This is the foot of a 5 kg robot arm: it carries the first joint and lets the supply cable in. Worst overturning moment 349 N m. Coolant mist outside.

Datum: centre of the underside, Z up, 0° toward the cable.
- Stand: four M8 threads at 45°, 135°, 225°, 315° and two 6 mm dowels, 5 mm proud, at 90° and 270°, all on radius 73 mm. The dowels' spacing may scatter.
- Joint: seats at z = 56.5; spigot 87.9 mm across, 7 mm deep; twelve M4 screws on radius 50 mm, every 30° from 0°; one 4 mm radial dowel at 187.5°, 3.5 mm below the seat.
- Connector block: flat back 30 mm square, 54.5 mm from the axis, centred at z = 34; 17 mm cable hole; four M3 screws on a 19.8 mm square.
- Bottom cover: 127.4 mm across, 1.5 mm thick, four M3 button screws on radius 59.5 mm, nothing proud of the underside.
- Earth: one M4 ring terminal inside.

1,500 a year.

Nearly every face is round, so I turn it from 6061 bar and mill the rest. At 1,500 a year that avoids casting tools and gives sound metal for the threads.

The foot is 170 mm across and 19 mm thick. At 349 N m one M8 bolt sees 349 / 0.146 = 2.4 kN across the diagonal, which is little for M8. One dowel sits in a round hole and the other in a radial slot, so their spacing may scatter.

The barrel is 113 mm across with an 88 mm bore. That 12.5 mm wall leaves 4 mm of metal between the M4 threads and the bore, and 2.5 mm outside them where the flat for the connector block is milled.

Below, the bore widens to 110 mm. The step gives the earth terminal a face with an M4 thread. The cover lies in a recess 4 mm deep, so its screw heads stay above the underside.

The part in CadQuery (millimetres):

```python
"""Base."""

import math
import cadquery as cq

SHOULDER_HEIGHT = 122
FIT = 0.02  # added to the width of a dowel's slot
LEAD = 0.5  # lead-in chamfer
DOWEL_FLOAT = 1  # each way along the slot of a dowel that only clocks its piece
PITCH = {3: 0.5, 4: 0.7}
CLEAR = {8: 9}
SINK = {8: 15}

FACE = -65.5  # the output face
BRANCH_R = 56
DOWEL = 4
# module face: pilot and screw ring
BOLT_R, BOLTS, BOLT, BOLT_DEPTH, BOLT_PHASE = 50, 12, 4, 8.5, 22.5
PILOT_R, PILOT = 44, 7

BASE_R, BASE_T, BASE_BOLT_R, BASE_DOWEL, BARREL_R = 85, 19, 73, 6, 56.5
BASE_TOP = SHOULDER_HEIGHT + FACE
BLOCK_X = 54.5
SOCKET_Z = 34
SOCKET_BOSS = 30
SOCKET_SCREWS = 19.8
SOCKET_BORE = 17
BASE_ROOM_R = 55
BASE_CLOCK = 187.5
COVER_R = 64
COVER_DEPTH = 4
COVER_SCREW_R = 59.5
EARTH_AT, EARTH_Z, BASE_SLOT_DEPTH = (0, 49.5), 10, 6


def tap(places, size, depth):
    """Blind thread, drilled two pitches deeper."""
    return places.cboreHole(size - PITCH[size], size, depth, depth + 2 * PITCH[size])


def module_face(body):
    """Screw ring and clocking dowel of a face that takes an output flange or a spigot."""
    ring = body.copyWorkplane(cq.Workplane("XY", origin=(0, 0, BASE_TOP)))
    body = tap(ring.polarArray(BOLT_R, BASE_CLOCK + BOLT_PHASE, 360, BOLTS), BOLT, BOLT_DEPTH)
    dowel = (
        cq.Workplane("YZ", origin=(PILOT_R - 1, 0, BASE_TOP - PILOT / 2))
        .circle(DOWEL / 2)
        .extrude(BRANCH_R + 2 - PILOT_R)
        .rotate((0, 0, 0), (0, 0, 1), BASE_CLOCK)
    )
    return body.cut(dowel)


def clocking_slot(place, d, depth):
    """Lies along Y, toward the dowel or pilot that locates the piece, so that their distance may scatter"""
    return cq.Workplane("XY", origin=place).slot2D(2 * DOWEL_FLOAT + d + FIT, d + FIT, 90).extrude(depth)


base = (
    cq.Workplane("XZ")
    .polyline([
        (COVER_R, 0),
        (BASE_R - LEAD, 0), (BASE_R, LEAD),
        (BASE_R, BASE_T - 1.5), (BASE_R - 1.5, BASE_T),
        (BARREL_R, BASE_T),
        (BARREL_R, BASE_TOP - 0.3), (BARREL_R - 0.3, BASE_TOP),
        (PILOT_R + LEAD, BASE_TOP), (PILOT_R, BASE_TOP - LEAD),
        (PILOT_R, EARTH_Z + 1), (PILOT_R + 1, EARTH_Z),
        (BASE_ROOM_R, EARTH_Z),
        (BASE_ROOM_R, COVER_DEPTH),
        (COVER_R, COVER_DEPTH),
    ])
    .close()
    .revolve(360, (0, 0, 0), (0, 1, 0))
)
base = base.cut(
    cq.Workplane("XY", origin=(BLOCK_X, 0, BASE_T))
    .box(10, 2 * SOCKET_BOSS, BASE_TOP, centered=(False, True, False))
)
base = module_face(base)

foot = cq.Workplane("XY", origin=(0, 0, BASE_T))
base = base.copyWorkplane(foot).polarArray(BASE_BOLT_R, 45, 360, 4).cboreHole(CLEAR[8], SINK[8], 3)
base = base.copyWorkplane(foot).polarArray(BASE_BOLT_R, 90, 360, 2).hole(BASE_DOWEL)
base = base.cut(clocking_slot((0, -BASE_BOLT_R, 0), BASE_DOWEL, BASE_SLOT_DEPTH))

block_face = cq.Workplane("YZ", origin=(BLOCK_X, 0, SOCKET_Z))
base = base.copyWorkplane(block_face).pushPoints([(0, 0)]).hole(SOCKET_BORE, 14)
base = base.copyWorkplane(block_face).polarArray(SOCKET_SCREWS / math.sqrt(2), 45, 360, 4).hole(3, 14)

cover_face = cq.Workplane("YX", origin=(0, 0, COVER_DEPTH))
base = tap(base.copyWorkplane(cover_face).polarArray(COVER_SCREW_R, 0, 360, 4), 3, 7.5)
earth_face = cq.Workplane("YX", origin=(*EARTH_AT, EARTH_Z))
base = tap(base.copyWorkplane(earth_face).pushPoints([(0, 0)]), 4, 9)

result = base
```
